Back cover and hinge half of an outdoor lamp's left head, 200,000 a year. Datum: middle of the head's inner edge, x outward, y up, z back from the face. A front frame, 89.5 mm long and 77.5 high, tapering 4.7° a side, meets it at z = 9 with a sponge gasket 1 to 2.6 mm inside its edge; 2.2 mm screws enter at (9.2, ±28.8) and (81, ±23.5). An LED board's back lies at z = 8. The head swings 90° on an upright axis at x = 11, z = 30, over a barrel of 9.5 mm radius with its rim at y = 0, a 16.2 mm mouth and a 7.8 mm hole through its floor. A 127 N spring under that floor presses on a washer 16 mm below the rim; when a knock prises the hinge open by 0.4 mm, the washer's edge, 8 mm from the axis, meets the barrel's nose. A shoulder 9.6 mm from the axis stops the swing. Two 1.1 mm wires pass through a hole that is then filled with silicone sealant, and a rubber stopper closes the well behind each 2.2 mm screw. A 35 N knock can hit the tip, 83 mm from the axis.

The knock puts 35 x 0.083 = 2.9 Nm into the hinge. I mould the lug and axle in one with the cover, in ASA for the weather; a slide from below forms them.

The axle is 7 mm thick with a 1.5 mm root fillet. I estimate 28 MPa across its root against a yield of about 43, to be tested. Its screw pilot is blind, so no water enters there. A low cone centres the lug while its flat face rubs on the rim. Two gussets, 62 mm long and 12 mm high at the lug, spread the moment along the 2 mm back.

A rib presses the gasket 1 mm into its groove. Six posts hold the LED board forward; two of them stand 2.2 mm apart at their tips and less at their roots, so they pinch the wires.

The model, in CadQuery:

```python
"""Left shell."""

import math
import cadquery as cq

WALL = 2
DRAFT = 1
SEAT_DRAFT = 0.6  # on the axle, its pilot, the wires' hole, the plinth, the deck and the gussets
PLAY = 0.2
SIDE_L, SIDE_H, SIDE_TAPER, SIDE_R = 89.5, 77.5, 4.7, 17
FACE_T, SEAM, HEAD_DEPTH, EDGE_R = 2.5, 9, 16, 3
SHELL_STEP, SHELL_DRAFT = 0.4, 3
LIP, GROOVE_W, GROOVE_DEPTH = 1, 1.6, 3  # gasket groove
GASKET_H = 3
GASKET_SQUEEZE = 1
WINDOW_T = 1.5
REFLECTOR_H = 3
LED_BOARD_T = 1
POST_D = 3
REFLECTOR_Z = FACE_T + WINDOW_T
LED_BOARD_Z = REFLECTOR_Z + REFLECTOR_H
LED_BOARD_BACK = LED_BOARD_Z + LED_BOARD_T
SCREW_INSET = 5.5
SCREW_HOLE_D, SCREW_WELL_D = 2.4, 4.8
GRIP_X, GRIP_Y = 28, 5.5  # two posts pinch the wires
SIDE_POSTS = [(x, y + s * half) for s in (-1, 1) for x, y, half in ((24, 0, 20), (68, 0, 16), (GRIP_X, GRIP_Y, 2.4))]
RIB_T = 1.4
BARREL_R = 9.5
RIM = 1.5
CONE_H = 2
CHAMBER_H, FLOOR_T, DECK, PLINTH_GAP = 6.5, 2, 2.5, 1.7
AXLE_D = 7
PILOT_D, PILOT_L, MOUTH_D, MOUTH_L = 2.8, 15, 3.6, 1  # for a 3.5 thread-forming screw; the pilot is blind, and the screw passes freely through the mouth
ROOT_R = 1.5
CONE_ANGLE, WIRE_R = 20, 5.8  # WIRE_R places the wires' hole in the lug
SPRING_H = 7.5
SPRING_AT = CHAMBER_H + FLOOR_T
AXLE_L = SPRING_AT + SPRING_H
WIRE_HOLE = (4, 2.2)
LUG_X, LUG_Z, LUG_H = 11, 30, 12.5  # on a side head
GUSSET_L, GUSSET_H, GUSSET_T, GUSSET_PITCH = 62, 12, 1.8, 8  # carry the lug's moment along the shell
SWING = 90


def tan(angle):
    return math.tan(math.radians(angle))


def polar(radius, angle):
    return radius * math.cos(math.radians(angle)), radius * math.sin(math.radians(angle))


def side_shape(inset):
    half = SIDE_H / 2 - inset / math.cos(math.radians(SIDE_TAPER))
    points = [(x, s * (half - x * tan(SIDE_TAPER))) for x, s in ((inset, 1), (inset, -1), (SIDE_L - inset, -1), (SIDE_L - inset, 1))]
    return cq.Sketch().polygon(points + points[:1]).vertices().fillet(SIDE_R - inset).reset()


def corner_screws():
    return [arc.positionAt(0.5) for arc in side_shape(SCREW_INSET).edges("%CIRCLE").vals()]


def lug_profile(radius, root):
    """A round end with drafted flanks that run down to the root. The -x flank stops the swing at 0, the flat of a heel at the other end."""
    heel = (SWING - DRAFT) / 2
    x, y = polar(radius, DRAFT)
    foot = x + (root + y) * tan(DRAFT)
    return (
        cq.Workplane("XZ")
        .moveTo(-foot, -root)
        .lineTo(foot, -root)
        .lineTo(*polar(radius / polar(1, heel)[0], DRAFT + heel))
        .lineTo(*polar(radius, 180 - SWING))
        .threePointArc(polar(radius, 180 - SWING / 2), (-x, y))
        .close()
    )


def pilot_hole():
    """Runs from the end of a lug's axle toward +y."""
    bore, mouth, draft = PILOT_D / 2, MOUTH_D / 2, (PILOT_L - MOUTH_L) * tan(SEAT_DRAFT) / 2
    return (
        cq.Workplane("XY", origin=(0, -AXLE_L, 0))
        .polyline([
            (0, 0),
            (mouth + MOUTH_L * tan(SEAT_DRAFT), 0),
            (mouth, MOUTH_L),
            (bore + draft, MOUTH_L),
            (bore - draft, PILOT_L),
            (0, PILOT_L),
        ])
        .close()
        .revolve(360, (0, 0), (0, 1))
    )


def lug(radius, root, height):
    """Stands along z, with its face on y = 0; its cone and axle point to -y, over a low plinth."""
    far, cone, axle, plinth = 2 * radius, BARREL_R - RIM, AXLE_D / 2, -radius - PLINTH_GAP
    side = (
        cq.Workplane("YZ")
        .polyline([
            (-AXLE_L - LIP, -root),
            (height + root * tan(DRAFT), -root),
            (height - far * tan(DRAFT), far),
            (0, far),
            (0, plinth),
            (-AXLE_L - PLAY, plinth - AXLE_L * tan(SEAT_DRAFT)),
        ])
        .close()
        .extrude(far, both=True)
    )
    body = lug_profile(radius, root).extrude(far, both=True).intersect(side)
    body = body.faces(">Y").edges("not <Z").fillet(WALL)

    axle_root = (axle + (AXLE_L - CONE_H) * tan(SEAT_DRAFT), -CONE_H)
    section = (
        cq.Sketch()
        .polygon([
            (0, 0),
            (cone, 0),
            (cone - CONE_H * tan(CONE_ANGLE), -CONE_H),
            axle_root,
            (axle, -AXLE_L),
            (0, -AXLE_L),
            (0, 0),
        ])
        .vertices(cq.selectors.NearestToPointSelector((*axle_root, 0)))
        .fillet(ROOT_R)
        .reset()
    )
    spindle = cq.Workplane("XY").placeSketch(section).revolve(360, (0, 0), (0, 1))
    return body.union(spindle).cut(pilot_hole())


def wire_hole():
    """Through a lug's cone and deck, beside the axle."""
    return (
        cq.Workplane("ZX", origin=(0, -CONE_H - LIP / 2, -WIRE_R))
        .slot2D(*WIRE_HOLE, 90)
        .extrude(CONE_H + LIP / 2 + DECK + PLAY, taper=SEAT_DRAFT)
    )


def lug_room(radius, root, height):
    """The hollow of a lug and its plinth."""
    plinth = -radius - PLINTH_GAP - WALL
    side = (
        cq.Workplane("YZ")
        .polyline([
            (LIP - AXLE_L, -root),
            (height - WALL + root * tan(DRAFT), -root),
            (height - WALL - radius * tan(DRAFT), radius),
            (DECK + radius * tan(SEAT_DRAFT), radius),
            (DECK + plinth * tan(SEAT_DRAFT), plinth),
            (WALL - AXLE_L, plinth),
        ])
        .close()
        .extrude(radius, both=True)
    )
    return lug_profile(radius - WALL, root).extrude(2 * radius, both=True).intersect(side)


def tray(inset, start, end, taper, radius):
    return (
        cq.Workplane("XY", origin=(0, 0, start))
        .placeSketch(side_shape(inset))
        .extrude(end - start, taper=taper)
        .faces(">Z")
        .edges()
        .fillet(radius)
    )


def cones(points, z, bottom_r, top_r, height):
    """Stand on z, one at each point."""
    cone = cq.Solid.makeCone(bottom_r, top_r, height)
    return cq.Workplane("XY", origin=(0, 0, z)).pushPoints(points).eachpoint(lambda loc: cone.moved(loc), True)


def shell(posts, outside, inside):
    """The back of a head, with what stands on it (outside) and the hollows of that (inside)."""
    body = tray(SHELL_STEP, SEAM, HEAD_DEPTH, SHELL_DRAFT, EDGE_R)
    for part in outside:
        body = body.union(part)
    body = body.cut(tray(LIP + GROOVE_W, SEAM, HEAD_DEPTH - WALL, SHELL_DRAFT, EDGE_R - WALL))
    for part in inside:
        body = body.cut(part)

    # presses the gasket
    seam = cq.Workplane("XY", origin=(0, 0, SEAM))
    press_h = GASKET_H - GASKET_SQUEEZE - GROOVE_DEPTH
    press = seam.placeSketch(side_shape(LIP + PLAY)).extrude(press_h)
    press = press.cut(seam.placeSketch(side_shape(LIP + GROOVE_W - PLAY)).extrude(press_h))
    body = body.union(press)

    screws = corner_screws()
    pillar_r = SCREW_WELL_D / 2 + RIB_T
    body = body.union(cones(screws, SEAM, pillar_r, pillar_r + PLAY / 2, HEAD_DEPTH - WALL - SEAM + PLAY))
    body = body.cut(seam.pushPoints(screws).circle(SCREW_HOLE_D / 2).extrude(WALL))
    body = body.cut(cones(screws, SEAM + WALL, SCREW_WELL_D / 2 - PLAY / 2, SCREW_WELL_D / 2, HEAD_DEPTH - SEAM - WALL))

    # press the LED board forward
    return body.union(cones(posts, LED_BOARD_BACK, POST_D / 2 - PLAY, POST_D / 2, HEAD_DEPTH - WALL - LED_BOARD_BACK + PLAY))


def gussets(length):
    """A pair that stands on z = 0 and falls away from a lug toward +x."""
    side = (
        cq.Workplane("XZ")
        .polyline([(0, 0), (length, 0), (length, LIP), (0, GUSSET_H)])
        .close()
        .extrude(GUSSET_PITCH, both=True)
    )
    return (
        cq.Workplane("XY")
        .pushPoints([(length / 2, -GUSSET_PITCH / 2), (length / 2, GUSSET_PITCH / 2)])
        .rect(length, GUSSET_T)
        .extrude(GUSSET_H, taper=SEAT_DRAFT)
        .intersect(side)
    )


at, sizes = (LUG_X, 0, LUG_Z), (BARREL_R, LUG_Z - SEAM - WALL, LUG_H)
outside = [
    lug(*sizes).translate(at),
    gussets(GUSSET_L).translate((LUG_X + BARREL_R - LIP, LUG_H / 2, HEAD_DEPTH)),
]
inside = [lug_room(*sizes).translate(at), wire_hole().translate(at)]

result = shell(SIDE_POSTS, outside, inside)
```
